Backbone and rotor guard of a 70 g toy quadcopter. Origin at its centre, heights from the floor, mm; "out" means along both horizontal axes.
- Rotors: 70 across, axes at (±43, ±43), blade tips at 38.3 to 40.5.
- Drive pods screw on from below at 29. Each has a 9.4 gear on the rotor axis, and a 7 motor (top 28.8) with pinion 6 inboard diagonally. Screws: 8.8 off-axis at ±120° from inboard; 15.5 inboard, 0.7 left.
- Light bands: 76.6 to 81.2 across, seat 37.2; hooks 25, 105, 180, 255, 335° from inboard catch at 32.4. LEDs beneath.
- Board: underside 38.7, screws 13 out; sockets hang 12.4 from centre on the diagonals.
- Belly plate: top 29.9, screws 41 out. Pegs on it hold a 0.2 insulating sheet.
- Battery socket, 6.2 x 3, on two 1.1 leads from the board: passes the deck at (-1.5, 17.8), then a window in the belly plate at (-4.6, 24.7).
- Hood bosses, 3.2, pass 25.5 out.
- Sensor sleeves, 4.4, pass at x = ±17.6.
- Infrared tubes, 4.8, look out at 32.9, ends 57.2 out.
- Leads stay hidden.
- Lift 0.28 N per rotor; 1 m drops.
- 100,000 yearly.

Drops decide the material: PP bends before it cracks, and it is light. One injection moulding joins rings, spokes, gear cups and deck, so a knock on a ring crosses no joint.

Everything is hollow from below and parts at the flat underside, height 29. Walls are 0.75 mm in the rings, 0.8 in the cups and 0.9 in the deck. The hollows also hide the leads, except from below in the inboard spokes: there the motor leads show for 20 mm between the pod's screw ear and the belly plate, until the pod covers them. Its designer is asked to run each inboard ear on under the spoke, 4.2 wide and 1.2 thick, to 38 mm from the rotor axis. There it ends 0.2 short of the belly plate, which is fitted later and must pass it. The spoke's underside is flat to take the ear.

The rings are 74.4 mm inside, which leaves 2.2 mm round the blades in plan, and 85.4 outside. But their tops, at 38, lie just under the blade tips: alone, they would fend off a flat wall, not a finger or an edge that comes in over them. So each ring has a lip 0.8 mm thick outside the light band, up to height 41, which is 0.5 above the tips. That stops what comes in level with the tips; from above, the rotors stay open to fingers. The lip also hides the light band from eyes at its own level. The four lips weigh 2.3 g together, which the rotors can carry: they lift 4 x 0.28 = 1.12 N, or 114 g. Neighbours stand 0.6 mm apart and are tied by an 8 mm junction, whose end wall takes an infrared tube in a 4.7 mm press hole. These four holes need slides.

Three spokes at 120°, 4.2 mm wide and 5.2 high, carry each cup. The inboard one opens into the body for the motor leads. Two toes in each cup end 0.2 mm above the can and stop the motor from rising. Windows in deck and rings let sockets, hooks, bosses and sleeves through.

The part in CadQuery (millimetres):

```python
"""Frame."""

import math
import cadquery as cq

HALF_PITCH = 43  # rotor axes from the middle, both ways
SEAM = 29  # underside of rings, spokes and cups
WALL = 0.8
DRAFT = 0.6
RING_CENTRES = [(-HALF_PITCH, -HALF_PITCH), (HALF_PITCH, -HALF_PITCH), (HALF_PITCH, HALF_PITCH), (-HALF_PITCH, HALF_PITCH)]
INWARD = [45, 135, 225, 315]  # front left, front right, rear right, rear left
QUARTERS = [0, 90, 180, 270]
SCREW_D = 1.4
SCREW_LENGTH = 4
PILOT_D = 1.1
PILOT_DEPTH = 4
BOSS_D = 3.2
RING_IN, RING_OUT = 37.2, 42.7
RING_LEAN = 0.15
RING_CREASE, RING_TOP, CREASE_R = 36.3, 38, 0.6
RING_WALL = 0.75
BAND_IN, BAND_OUT, BAND_SEAT, BAND_TOP = 38.2, 40.7, 37.2, 38.3
BAND_LAND = 0.3
LIP_THICK, LIP_TOP = 0.8, 41  # outside the band; stands above the blade tips
GROOVE_LEAN = 0.015
STRING_OUT, STRING_SEAT = 39.1, 36.5  # groove for the lights, inside the windows of the hooks
HOOK_ANGLES = [25, 105, 180, 255, 335]
HOOK_WIDTH = 2
HOOK_CATCH = 32.4
HOOK_WINDOW = (1.65, HOOK_WIDTH + 0.4)  # the barb, bent aside, takes 1.35
PIP_DEPTH, PIP_WIDTH = 1.2, 1.6  # keys the band
DECK, CEILING = 36.6, 35.7
JUNCTION, JUNCTION_WALL, JUNCTION_WIDTH, JUNCTION_BLEND = 57.2, 2.4, 8, 0.5
SENSOR_Z, SENSOR_D = 32.9, 4.8
SPOKE_ANGLES = [0, 120, 240]
SPOKE_ROWS = [(SEAM, 4.2), (32.4, 4.05), (34.2, 2)]  # height, width
CHANNEL_ROWS = [(SEAM, 2.7), (32.1, 2.55), (33.4, 1.1)]
SPREAD = 0.05  # the motor and the bushes, pressed in, push their seats this far apart
CENTRES = 6 - SPREAD  # rotor to motor, as moulded; the gears run at 6
CUP_ROWS = [(SEAM, 7.4, 5.3), (34.7, 7.25, 5.15), (36, 6.3, 4.2)]  # height, radius at the rotor, radius at the motor
CUP_BLEND = 1.2
CUP_ROOM_ROWS = [(SEAM, 6.6, 4.5), (34.4, 6.45, 4.35), (35.3, 5.8, 3.7), (36, 5.8, 3.7)]
EAR_AT, EAR_THICK = 8.8, 1.2
INNER_EAR_AT = 15.5
INNER_SCREW_OFFSET, LEAD_SLOT, LEAD_SLOT_TOP = 0.7, 0.7, 31.6  # the motor leads pass beside the third screw
ARM_SCREW_AT, CANOPY_SCREW_AT, BOARD_SCREW_AT = 41, 25.5, 13
POST_D = 4  # takes the sprue
ROW_AT = 12.4
ROW_WINDOW = (5.4, 12.4)
STRING_WINDOW, STRING_LEAD_AT = (1.9, 3.4), (39.2, -3)  # passes the string's plug
SUPPLY_AT, SUPPLY_PITCH = (-1.5, 17.8), 2.6
COMB_AT, COMB_SIZE, COMB_BOTTOM = (-3.7, 22.3), (6.6, 1.1), 30.4  # grips the supply leads and bars the window under it
KEEPER_AT, KEEPER_LENGTH = 8, 4  # ribs that keep the sheet on its pegs
SUPPLY_D, GRIP_WIDTH, GRIP_Z = 1.1, 0.85, 32.2
BELLY_EYE_AT = 17.6
PLATE = 0.9
PLATE_TOP = SEAM + PLATE
PAIR_PLAY = 0.2
BACKING = 1.1
PRESS = 0.1  # on the diameter, for the infrared tubes
STOP_ANGLES, STOP_REACH, STOP_WIDTH, STOP_HEIGHT = [-60, 60], 2.5, 1.1, 1  # in the cup, over the motor
BOARD_Z = 38.7
BATTERY_PAIR = [(6.2, 3, 5), (5, 2, 3), (6.2, 3, 3), 2]  # BT2.0
SOCKET_WINDOW = (BATTERY_PAIR[0][0] + 2 * PAIR_PLAY, BATTERY_PAIR[0][1] + 2 * PAIR_PLAY)
SLEEVE_D = 4.4  # black sleeves, shut by the board, keep all light but the echo from the receiver


def level(z):
    return cq.Workplane("XY", origin=(0, 0, z))


def spin(angle):
    return cq.Location((0, 0, 0), (0, 0, 1), angle)


def shift(x, y):
    return cq.Location((x, y, 0))


def at(places, part):
    """Copies of a part, one at each place."""
    return cq.Workplane().newObject([part.val().moved(place) for place in places])


def turned(outline, rounds=()):
    """A solid of revolution about z, from (radius, height) corners; rounds: (number of a corner, radius)."""
    section = cq.Sketch().polygon([*outline, outline[0]])
    for corner, radius in rounds:
        nearest = cq.selectors.NearestToPointSelector((*outline[corner], 0))
        section = section.vertices(nearest).fillet(radius).reset()
    return cq.Workplane("XZ").placeSketch(section).revolve(360, (0, 0, 0), (0, 1, 0))


def core_of(outline):
    """The same, filled to the axis."""
    return turned([(0, outline[0][1]), *outline, (0, outline[-1][1])])


def pilot(z, depth):
    """A drafted screw hole with a lead-in, from its mouth at z."""
    return core_of([(PILOT_D / 2 + 0.2, z), (PILOT_D / 2 + 0.02, z + math.copysign(0.25, depth)), (PILOT_D / 2 + 0.02 - abs(depth) * math.tan(math.radians(DRAFT)), z + depth)])


def pod_shape(rows):
    """The egg that holds rotor and motor, lofted through (height, rotor radius, motor radius)."""
    wires = []
    for z, big, small in rows:
        touch = math.acos((big - small) / CENTRES)
        ax, ay = big * math.cos(touch), big * math.sin(touch)
        bx, by = CENTRES + small * math.cos(touch), small * math.sin(touch)
        wires.append(
            level(z)
            .moveTo(ax, ay)
            .threePointArc((-big, 0), (ax, -ay))
            .lineTo(bx, -by)
            .threePointArc((CENTRES + small, 0), (bx, by))
            .close()
            .val()
        )
    return cq.Workplane(obj=cq.Solid.makeLoft(wires, True))


def bar(rows, start, end):
    """A drafted bar along x, lofted through (height, width)."""
    wires = [
        level(z).center((start + end) / 2, 0).rect(end - start - 0.04 * abs(z - rows[0][0]), width).val()
        for z, width in rows
    ]
    return cq.Workplane(obj=cq.Solid.makeLoft(wires, True))


def cross(half_length, width, cut_r, z, height):
    """The body between the rings, with an arm into each junction."""
    outline = (
        cq.Sketch()
        .rect(2 * HALF_PITCH, 2 * HALF_PITCH)
        .rect(2 * half_length, width)
        .rect(width, 2 * half_length)
        .clean()
    )
    rings = level(z).pushPoints(RING_CENTRES).circle(cut_r).extrude(height)
    return level(z).placeSketch(outline).extrude(height, taper=DRAFT).cut(rings)


PODS = [cq.Location((x, y, 0), (0, 0, 1), angle) for (x, y), angle in zip(RING_CENTRES, INWARD)]
SIDES = [spin(angle) for angle in QUARTERS]  # front, right, rear, left
EARS = [spin(angle) * shift(EAR_AT, 0) for angle in SPOKE_ANGLES[1:]]
CARRIER_SCREWS = [*EARS, shift(INNER_EAR_AT, INNER_SCREW_OFFSET)]
HOOKS = [spin(angle) for angle in HOOK_ANGLES]
STOPS = [shift(CENTRES, 0) * spin(angle) for angle in STOP_ANGLES]
BOARD_SCREWS = [(0, -BOARD_SCREW_AT), (BOARD_SCREW_AT, 0), (0, BOARD_SCREW_AT), (-BOARD_SCREW_AT, 0)]
BELLY_EYES = [(-BELLY_EYE_AT, 0), (BELLY_EYE_AT, 0)]


def pip():
    """The round-nosed key in the band's seat."""
    radius = PIP_WIDTH / 2
    nose, back = BAND_OUT - PIP_DEPTH + radius, BAND_OUT + BAND_LAND - 0.1
    return (
        level(BAND_SEAT)
        .moveTo(back, -radius)
        .lineTo(nose, -radius)
        .threePointArc((nose - radius, 0), (nose, radius))
        .lineTo(back, radius)
        .close()
        .extrude(BAND_TOP - BAND_SEAT)
    )


def ring_guard():
    """One ring with its spokes and cup, still solid."""
    cup = (
        pod_shape(CUP_ROWS)
        .edges()
        .filter(lambda e: abs(e.Center().z - CUP_ROWS[1][0]) < 0.01)
        .fillet(CUP_BLEND)
    )
    ring = turned([(RING_IN, SEAM), (RING_OUT, SEAM), (RING_OUT - RING_LEAN, RING_CREASE), (BAND_OUT + LIP_THICK + 0.05, RING_TOP - 0.6),
                   (BAND_OUT + LIP_THICK, LIP_TOP), (BAND_OUT + 4 * GROOVE_LEAN, LIP_TOP), (BAND_OUT, BAND_SEAT), (STRING_OUT + GROOVE_LEAN, BAND_SEAT), (STRING_OUT, STRING_SEAT),
                   (BAND_IN, STRING_SEAT), (BAND_IN - 2 * GROOVE_LEAN, RING_TOP),
                   (BAND_IN - BAND_LAND, RING_TOP), (RING_IN + RING_LEAN, RING_CREASE + 0.4)], [(2, CREASE_R), (-1, CREASE_R)])
    spokes = at([spin(angle) for angle in SPOKE_ANGLES], bar(SPOKE_ROWS, 3, RING_IN + 2))
    return ring.union(spokes).union(cup).union(pip())


def frame_room():
    """The hollow under rings, junctions and deck, in which the leads lie."""
    inner, outer = RING_IN + RING_WALL, RING_OUT - RING_WALL
    ring = turned([(inner, SEAM), (outer, SEAM), (outer - 1.2 * RING_LEAN, CEILING), (inner + 1.2 * RING_LEAN, CEILING)])
    return cross(JUNCTION - JUNCTION_WALL, JUNCTION_WIDTH, inner + 1, SEAM, CEILING - SEAM).union(at(PODS, ring))


def motor_stop():
    """A rib under the lip of the cup, with a toe that holds the motor down."""
    lip, _, mouth = CUP_ROOM_ROWS[2]
    rib = bar([(lip + 0.1, STOP_WIDTH + 0.8), (SEAM, STOP_WIDTH + 0.6)], mouth + 0.05, CUP_ROWS[1][2] - 0.45)
    toe = bar([(SEAM, STOP_WIDTH), (SEAM + STOP_HEIGHT, STOP_WIDTH - 0.05)], STOP_REACH, mouth + 0.6)
    return rib.union(toe)


def lead_channel():
    """The hollow of the inner spoke, narrowed to a slot beside the carrier's third screw."""
    top, width = CHANNEL_ROWS[-1][0], CHANNEL_ROWS[0][1]
    start, end = INNER_EAR_AT - SCREW_D - 0.1, INNER_EAR_AT + SCREW_D + 0.1
    slot = bar([(0, 2 * width), (LEAD_SLOT_TOP - SEAM, 2 * width - 0.06)], -width, width)
    boss = bar([(top, 2 * width + 0.1), (SEAM, 2 * width)], start, end).cut(
        slot.translate((INNER_EAR_AT, LEAD_SLOT - 1.5 * width, SEAM))
    )
    return bar(CHANNEL_ROWS, CENTRES + CUP_ROWS[0][2], RING_IN + 2).cut(boss)


def comb():
    """A rib under the deck with two slots that pinch the supply leads."""
    rib = bar([(CEILING, COMB_SIZE[1]), (COMB_BOTTOM, COMB_SIZE[1] - 0.15)], -COMB_SIZE[0] / 2, COMB_SIZE[0] / 2)
    slot = bar([(COMB_BOTTOM, SUPPLY_D + 0.1), (COMB_BOTTOM + 0.6, GRIP_WIDTH + 0.05), (GRIP_Z + 0.7, GRIP_WIDTH)], -1, 1)
    return rib.cut(at([shift(x, 0) * spin(90) for x in (-SUPPLY_PITCH / 2, SUPPLY_PITCH / 2)], slot))


def deck_ways(z, height):
    """Windows for the sockets, the leads and the bands' hooks, holes for the canopy's bosses and the belly sensors."""

    def rounded(size, radius):
        return level(z).box(*size, height, centered=(True, True, False)).edges("|Z").fillet(radius)

    inner, half_width = BAND_OUT - HOOK_WINDOW[0], HOOK_WINDOW[1] / 2
    outer = math.sqrt(BAND_OUT**2 - half_width**2)
    window = (
        level(z)
        .moveTo(inner, -half_width)
        .lineTo(outer, -half_width)
        .threePointArc((BAND_OUT, 0), (outer, half_width))
        .lineTo(inner, half_width)
        .close()
        .extrude(height)
    )
    return (
        at([spin(45 + angle) * shift(ROW_AT, 0) for angle in QUARTERS], rounded(ROW_WINDOW, 0.8))
        .add(at([shift(*SUPPLY_AT)], rounded(SOCKET_WINDOW, 2 * PAIR_PLAY)))
        .add(at([side * shift(CANOPY_SCREW_AT, 0) for side in SIDES], level(z).circle(BOSS_D / 2 + 0.15).extrude(height)))
        .add(at([shift(*eye) for eye in BELLY_EYES], level(z).circle(SLEEVE_D / 2 + 0.25).extrude(height)))
        .add(at([pod * shift(*STRING_LEAD_AT) for pod in PODS], rounded(STRING_WINDOW, 0.4)))
        .add(at([pod * hook for pod in PODS for hook in HOOKS], window))
    )


def make_frame():
    deck = (
        cross(JUNCTION, JUNCTION_WIDTH, BAND_OUT + 0.8, SEAM, DECK - SEAM)
        .faces(">Z")
        .edges(">X or <X or >Y or <Y")
        .fillet(JUNCTION_BLEND)
    )
    part = deck.union(at(PODS, ring_guard())).cut(frame_room())

    # cups, and spokes hollowed from below; the inner one opens into the body
    outer_spokes = [pod * spin(angle) for pod in PODS for angle in SPOKE_ANGLES[1:]]
    part = (
        part.cut(at(PODS, pod_shape(CUP_ROOM_ROWS)))
        .cut(at(PODS, lead_channel()))
        .cut(at(outer_spokes, bar(CHANNEL_ROWS, EAR_AT + BOSS_D / 2, RING_IN - 0.1)))
    )
    part = part.union(at([pod * stop for pod in PODS for stop in STOPS], motor_stop()))

    # catches for the bands
    catch = bar([(CEILING, HOOK_WIDTH), (HOOK_CATCH, HOOK_WIDTH - 0.2)], BAND_OUT + 0.02, RING_OUT - RING_WALL + 0.2)
    part = part.union(at([pod * hook for pod in PODS for hook in HOOKS], catch))

    keeper = bar([(CEILING, BACKING - 0.2), (COMB_BOTTOM, BACKING - 0.35)], -KEEPER_LENGTH / 2, KEEPER_LENGTH / 2)
    part = part.union(at([shift(*COMB_AT)], comb())).union(at([shift(0, -KEEPER_AT), shift(0, KEEPER_AT)], keeper))

    # bosses for the lower shell and the board
    arm_screws = [side * shift(ARM_SCREW_AT, 0) for side in SIDES]
    board_screws = [shift(*place) for place in BOARD_SCREWS]
    arm_boss = core_of([(BOSS_D / 2 - 0.1, PLATE_TOP), (BOSS_D / 2, CEILING)])
    board_boss = core_of([(BOSS_D / 2 - 0.05, BOARD_Z - PILOT_DEPTH - WALL), (BOSS_D / 2, DECK), (BOSS_D / 2 - 0.05, BOARD_Z)])
    part = (
        part.union(at(arm_screws, arm_boss))
        .union(at(board_screws, board_boss))
        .union(core_of([(POST_D / 2 + 0.1, DECK), (POST_D / 2, BOARD_Z)]))
    )
    carrier_screws = [pod * place for pod in PODS for place in CARRIER_SCREWS]
    part = (
        part.cut(at(board_screws, pilot(BOARD_Z, -PILOT_DEPTH)))
        .cut(at(carrier_screws, pilot(SEAM, SCREW_LENGTH - EAR_THICK + 0.6)))
        .cut(at(arm_screws, pilot(PLATE_TOP, CEILING - PLATE_TOP - 0.3)))
    )

    part = part.cut(deck_ways(CEILING, BAND_SEAT - CEILING))
    sensor = (
        cq.Workplane("XZ", origin=(0, -JUNCTION + JUNCTION_WALL / 2, SENSOR_Z))
        .circle((SENSOR_D - PRESS) / 2)
        .extrude((JUNCTION_WALL + 1) / 2, both=True)
    )
    return part.cut(at(SIDES, sensor))


result = make_frame()
```
